Job: the top cover of a steriliser's cabinet, round the mouth of a hot pressure vessel. Heights are from the floor, and everything is centred on the vessel.

The cabinet walls are 500 mm square outside and end at 810.6. The back panel stands 1 mm proud of them and ends at 791. The cover is spot welded to the walls. The vessel is lowered in from above after the cover is fitted. Its lagging is 435 across, with bands that add 0.6. Its top ring, 446 across with its underside at 815, reaches 134 °C and must not touch the cover. A self-adhesive sponge strip, 6 wide and 3 thick, goes between them and should be pressed to 2, so that spills stay out.

When the lid is open, eight 12 mm bolts lie on the cover's outer edge. It is wiped daily, and hands run along its rim. Yearly need: 1,500.

Spills, wiping and bare hands point to 304 sheet, 1.2 mm thick, laser cut and folded down on four sides.

The top face lies at 813, so the strip under the ring is pressed from 3 to 2 mm. The hole is 438 mm. The lagged vessel passes with about 1 mm a side, and the ring still covers the edge by 4 mm. With the lid shut, only the strip touches hot metal.

Inside, the skirt is 500.6 mm square, which gives 0.3 a side over the 500 mm walls. At 500 there is no play, and a cover folded slightly small jams. With the play, the cover can sink 0.8 mm before its bends meet the walls, and the strip would then be pressed only to 2.8. So a jig holds the top face at 813 while the skirt is spot welded. The skirt is 21 mm deep and ends at 792, which is 1 mm above the back panel. The folded edge also stiffens the rim, which is only 32.5 mm wide at the middle of each side and has the bolts lying on it.

The corners are notched for folding. The notches' corners and the skirt's lower edges are broken 0.3 mm.

CAD program (build123d, mm):

```python
"""Deck."""

from math import sqrt
from build123d import *

CAB = 500
DECK_T = 1.2
DECK_H = 21
EDGE_BREAK = 0.3  # on the sheets' cut edges that a hand meets
DECK_PLAY = 0.3  # a side, so that the skirt slips over the cabinet's walls
DECK = CAB + 2 * (DECK_T + DECK_PLAY)
RING_R = 223
DECK_HOLE = 2 * RING_R - 8  # the lagged vessel passes through it, and the ring above covers its edge


def rod(d, low, high):
    return Solid.make_cylinder(d / 2, high - low, Plane.XY.offset(low))


def folded(middle, t, length, plane=Plane.XY, both=False):
    """Sheet along a middle line, with an inside radius of one thickness at each bend."""
    with BuildPart() as sheet:
        with BuildSketch(plane):
            with BuildLine():
                FilletPolyline(*middle, radius=1.5 * t)
            trace(line_width=t)
        extrude(amount=length / 2 if both else length, dir=plane.z_dir, both=both)
    return sheet.part


def tray(w, d, h, t, notch=None):
    """Its face lies on z = 0 and its four walls hang down; the corners are notched."""
    with BuildPart() as sheet:
        for plane, across, along in ((Plane.XZ, w, d), (Plane.YZ, d, w)):
            side = (across - t) / 2
            add(folded([(-side, -h), (-side, -t / 2), (side, -t / 2), (side, -h)], t, along - 2 * (notch or 2 * t), plane, both=True))
    return sheet.part


def pierced(sheet, holes, face=Location(), depth=12):
    """The sheet with round holes (x, y, d) in one face."""
    with BuildPart() as plate:
        add(sheet)
        add([face * Pos(x, y) * rod(d, -depth / 2, depth / 2) for x, y, d in holes], mode=Mode.SUBTRACT)
    return plate.part


def deburred(sheet):
    """The folded sheet with its lower edges broken, inside and outside."""
    with BuildPart() as panel:
        add(sheet)
        chamfer(panel.edges().group_by(Axis.Z)[0], EDGE_BREAK)
    return panel.part


across = sqrt(2) * (DECK - 2 * DECK_T - EDGE_BREAK)  # a flat across each corner breaks both edges of its notch
with BuildPart() as deck:
    add(deburred(tray(DECK, DECK, DECK_H, DECK_T)))
    Box(across, across, 3 * DECK_H, rotation=(0, 0, 45), mode=Mode.INTERSECT)

result = pierced(deck.part, [(0, 0, DECK_HOLE)])
```
